Each foot of a small table robot needs a soft sole that grips smooth tables and that a child can't pull off with 70 N.

The foot ends in an oval flange, 63.6 x 79.6 mm and 2 mm thick, whose underside is 2 mm above the table. Directly above the flange the foot's dome measures 58.6 x 74.6 mm, and it narrows upward. Inside the flange the foot is hollow, an oval of 54.2 x 70.3 mm at the underside, with two screw heads reaching down to 2.2 mm above the table.

The robot's balance depends on the sole touching the table over at least 60 x 75 mm. Keep the outside within 75 x 92 mm. The flange is hard ABS and may be primed. Indoor use, wiped with a damp cloth. Two per robot, 6,000 a year.

Grip, plus a bead that has to stretch over the flange, calls for rubber. I choose silicone, pressed in a shut mould; it strips off the core in spite of the undercut.

The sole is a tray of 68 x 84 mm, 6 mm high. Its bead reaches 2.5 mm in over the flange and stretches about 8% on the way on. The lower edge is rounded by 2.5 mm, which leaves 63 x 79 mm on the table. The floor is 2 mm thick and so stays 0.2 mm clear of the screw heads.

A bead alone can be peeled off by small fingers. A channel 4 mm wide and 0.5 mm deep under the flange's edge therefore holds silicone adhesive, about 850 mm² of it. An even 70 N pull is only 0.08 MPa there, but peeling from one edge is worse and must be tested.

The part in CadQuery (millimetres):

```python
"""Sole. A tray of silicone whose bead stretches over the foot's flange, and whose floor is bonded under it."""

import cadquery as cq

SOLE_W, SOLE_L, SOLE_H = 68, 84, 6
SOLE_FLOOR, SOLE_HEEL_R, SOLE_BEAD_R, SOLE_LIP_R = 2, 2.5, 3, 1.5
FLANGE_W, FLANGE_L, FLANGE_T = 63.6, 79.6, 2
BOND_W, BOND_T = 4, 0.5  # a channel in the sole's floor holds the adhesive under the flange
DOME = [(4, 58.6, 74.6), (12, 51.5, 68), (19, 43, 58), (26, 31, 42), (32, 15, 20)]  # height, width, length

floor = cq.Workplane("XY", origin=(0, 0, SOLE_FLOOR))

sole = cq.Workplane("XY").ellipse(SOLE_W / 2, SOLE_L / 2).extrude(SOLE_H)
sole = sole.cut(floor.ellipse(DOME[0][1] / 2, DOME[0][2] / 2).extrude(SOLE_H))
sole = sole.edges(">Z").sort(lambda e: e.Length())[-1].fillet(SOLE_BEAD_R)
sole = sole.edges(">Z").sort(lambda e: e.Length())[0].fillet(SOLE_LIP_R)
sole = sole.edges("<Z").fillet(SOLE_HEEL_R)
sole = sole.cut(floor.ellipse(FLANGE_W / 2, FLANGE_L / 2).extrude(FLANGE_T))

# the adhesive's channel
channel = (
    floor.ellipse(FLANGE_W / 2, FLANGE_L / 2)
    .ellipse(FLANGE_W / 2 - BOND_W, FLANGE_L / 2 - BOND_W)
    .extrude(-BOND_T)
)
sole = sole.cut(channel)

result = sole
```
